On top of a telescopic basket boom, hoses and an energy chain need a bed that keeps them from sliding off as the boom swings, and lifts from −30 to +55°. The chain is 156 mm wide. Beside it lie seven lines of up to 16 mm, in two layers at 18 mm pitch, at most four abreast.

The bed rests on three upright plates, each 270 mm wide and welded to the boom. Measured from the rear end of the lines' straight run, they stand at 100, 1,400 and 2,750 mm, and the run is 2,950 mm long with the turn at its front: at 2,830 mm the lines bend back into the chain, whose fixed end is to be held there. A fitter may put a foot on it: take 1 kN between supports. Forty are wanted each year.

A plain channel keeps them from sliding off sideways. It is folded from one sheet of 4.76 mm S235 with two bends of 8 mm inside radius. Sheet can be welded straight onto the supports, and two bends need no tooling of their own.

The width comes from what lies in it. The chain takes 156 mm and four lines at 18 mm pitch take 70. With room between them and at the walls that makes 260 mm inside. Outside it is 269.5 mm, so it sits fully on the 270 mm plates. The walls stand 70 mm above the floor: the two layers of hose reach 36 mm, and the chain's lower run stays between the walls when the boom swings.

The walls also stiffen it. With 1 kN in the middle of the 1,350 mm span, bending is 0.34 kNm and the stress about 23 MPa. The sheet is thicker than that asks, which helps against stones.

Lengthwise, a plain channel holds nothing: at 55° the lines and the chain slide unless friction exceeds tan 55° = 1.43. So both are fastened. The chain's end bracket is screwed to the floor at 2,830 mm with two M8 screws, their washers and nuts underneath. The bracket's hole spacing isn't given, so the floor has two slots of 30 × 9 mm for them. These take screws 73 to 115 mm apart, and as they run across the trough, they still hold the chain lengthwise.

The lines have a 25 mm strap at 300 and at 2,600 mm, each through two slots of 30 × 6 mm: one in the floor, in the middle of the 28 mm between lines and chain, and one in the wall beside the lines, 36 mm above the floor. That is level with the top of the upper layer, so the strap bears on the outermost line too. At 0.4 kg/m the seven lines weigh 8 kg and pull with 66 N at 55°, 33 N on each strap. With friction of 0.3 a strap must press with 110 N, which a buckle pulled tight by hand gives. At the strap slots 1 kN bends the trough with 0.17 kNm at most, half as much as in mid-span.

CAD program (CadQuery, mm):

```python
"""Hose trough."""

import cadquery as cq

T5 = 4.76
STRAPS = (300, 2600)  # along the trough
BEND = 8  # inside radius

result = (
    cq.Workplane("YZ")
    .moveTo(-130, 70)
    .vLineTo(BEND)
    .tangentArcPoint((BEND, -BEND))
    .hLineTo(130 - BEND)
    .tangentArcPoint((BEND, BEND))
    .vLineTo(70)
    .hLine(T5)
    .vLineTo(BEND)
    .tangentArcPoint((-BEND - T5, -BEND - T5))
    .hLineTo(-130 + BEND)
    .tangentArcPoint((-BEND - T5, BEND + T5))
    .vLineTo(70)
    .close()
    .extrude(2950)
    .copyWorkplane(cq.Workplane("XY"))
    .pushPoints([(x, 42) for x in STRAPS])  # between the chain, on the right, and the lines
    .slot2D(30, 6)
    .cutBlind(-T5)
    .copyWorkplane(cq.Workplane("XY"))
    .pushPoints([(2830, -97), (2830, -3)])  # M8 screws of the chain's end bracket, 73 to 115 apart
    .slot2D(30, 9, 90)
    .cutBlind(-T5)
    .copyWorkplane(cq.Workplane("XZ", origin=(0, 130, 0)))
    .pushPoints([(x, 36) for x in STRAPS])  # level with the top of the lines
    .slot2D(30, 6)
    .cutBlind(-T5)
)
```
